- A racing-style fin for the top of each side wing of a small flying toy. It also anchors the landing-wheel leg under the wing.
- Datum: the wing's top surface on the fin's centre line at y = 0; y runs to the tail, z up. The surface rises 0.2 mm per mm toward the tail.
- Wing: foam 3 mm thick, about 36 mm deep on this line, from y -16 to 20. It has through holes of 3.6 mm at y 6 and 2.0 mm at y 0.5.
- Wheel leg under the foam: a level seat at y 6, z -1.5, with a 1.6 mm hole; a 1.7 mm hole at y 0.5 in a 0.8 mm plate whose top lies at z -2.9.
- Load: the wheel stands at y 14 and may carry the whole craft, 0.5 N, plus landing shocks.
- Needed: 400,000 a year, for left and right wings.

Foam can't hold a screw or take its clamping, so the fin reaches through the wing. A boss about 3.2 mm across at its end passes through the 3.6 mm hole and lands on the leg's level seat. A 1.4 mm thread-forming screw from below then pulls plastic against plastic. A tapered peg, 1.4 mm at its tip, enters the leg's second hole 5.5 mm ahead and stops the leg from turning about the screw.

The visible part is a wedge 34.2 mm long, which grows from 1 mm high at the front to 5.4 mm near the back. It is hollow, with a 0.78 mm roof, to save weight; only the thin front end is solid. PP takes knocks without cracking and is injection moulded. The wedge is symmetrical about its centre line, so one mould serves both wings.

The part in FreeCAD (millimetres):

```python
"""Fin. The wedge on each wing; its boss and peg hold the wheel leg under the foam.

Here z = 0 is the floor under the craft's wheels, so the brief's datum lies at z = 28.5; x = 0 is the fin's centre line, and y is the brief's."""

import math
import FreeCAD as App
import Part
from FreeCAD import Vector

SCREW_L = 5
PILOT_D = 1.1
BOSS_D = 3.2
FOAM_T = 3
WING_Z = 28.5
WING_RAKE = 0.2
FIN = [(-14.7, 0.8, 1), (-7, 3, 2.4), (5, 3.9, 4), (16, 4.3, 5.4), (19.5, 4.2, 5.2)]  # y, half width, height over the wing
FIN_T, FIN_SCREW_Y, FIN_PEG_Y, FIN_PEG_D = 0.78, 6, 0.5, 1.6


def wing_top(y):
    return WING_Z + WING_RAKE * y


def blended(points, blend):
    """A closed wire through points in space, each corner blended."""
    corners = [Vector(*p) for p in points]
    cuts = []
    for before, here, after in zip(corners[-1:] + corners, corners, corners[1:] + corners[:1]):
        cuts.append([here + (p - here) * min(0.4, blend / (p - here).Length) for p in (before, after)])
    edges = []
    for here, (a, b), (c, _) in zip(corners, cuts, cuts[1:] + cuts[:1]):
        curve = Part.BezierCurve()
        curve.setPoles([a, here, b])
        edges += [curve.toShape(), Part.LineSegment(b, c).toShape()]
    return Part.Wire(edges)


def across(profile, reach=100):
    """A side outline (y, z) drawn right across the craft."""
    points = [Vector(-reach, y, z) for y, z in profile]
    return Part.Face(Part.makePolygon(points + points[:1])).extrude(Vector(2 * reach, 0, 0))


def post(x, y, d, z, draft=0.6):
    """A drafted boss or hole that has its full size at z[0] and narrows toward z[1]."""
    high = abs(z[1] - z[0])
    axis = Vector(0, 0, math.copysign(1, z[1] - z[0]))
    return Part.makeCone(d / 2, d / 2 - high * math.tan(math.radians(draft)), high, Vector(x, y, z[0]), axis)


def under_wing(upper, lower, y=(-32, 32)):
    """The layer between two depths below the wing's top."""
    return across([(v, wing_top(v) - drop) for v, drop in ((y[0], upper), (y[1], upper), (y[1], lower), (y[0], lower))])


def fin_section(y, half, high):
    z = wing_top(y)
    return blended([(-half - 0.1, y, z - 2), (-half, y, z + 0.3), (-half * 0.45, y, z + high), (half * 0.45, y, z + high), (half, y, z + 0.3), (half + 0.1, y, z - 2)], 0.7)


def loft(sections):
    """A smooth solid through the sections."""
    return Part.makeLoft(sections, True, False, False, 8)


def leg_seat(y):
    """The top of a wheel leg's flange, under the wing's skin."""
    return wing_top(y) - FOAM_T


low, hollow = leg_seat(FIN_SCREW_Y + BOSS_D / 2), [*FIN[1:-1], (FIN[-1][0] - 0.9, *FIN[-1][1:])]

air = loft([fin_section(y, half - FIN_T - 0.1, high - FIN_T) for y, half, high in hollow])
air = air.fuse(under_wing(0, 10))
air = air.cut(post(0, FIN_SCREW_Y, BOSS_D + 0.15, (wing_top(FIN_SCREW_Y) + 5, low)))
air = air.cut(post(0, FIN_PEG_Y, FIN_PEG_D, (wing_top(FIN_PEG_Y) + 4, leg_seat(FIN_PEG_Y) - 1.4)))

fin = loft([fin_section(*row) for row in FIN])
fin = fin.fuse(Part.makeBox(4, FIN_SCREW_Y - FIN_PEG_Y + 4, 6, Vector(-2, FIN_PEG_Y - 2, WING_Z - 6)))
fin = fin.cut(air)
fin = fin.cut(post(0, FIN_SCREW_Y, PILOT_D, (low, low + SCREW_L)))

result = fin
Part.show(result)
```
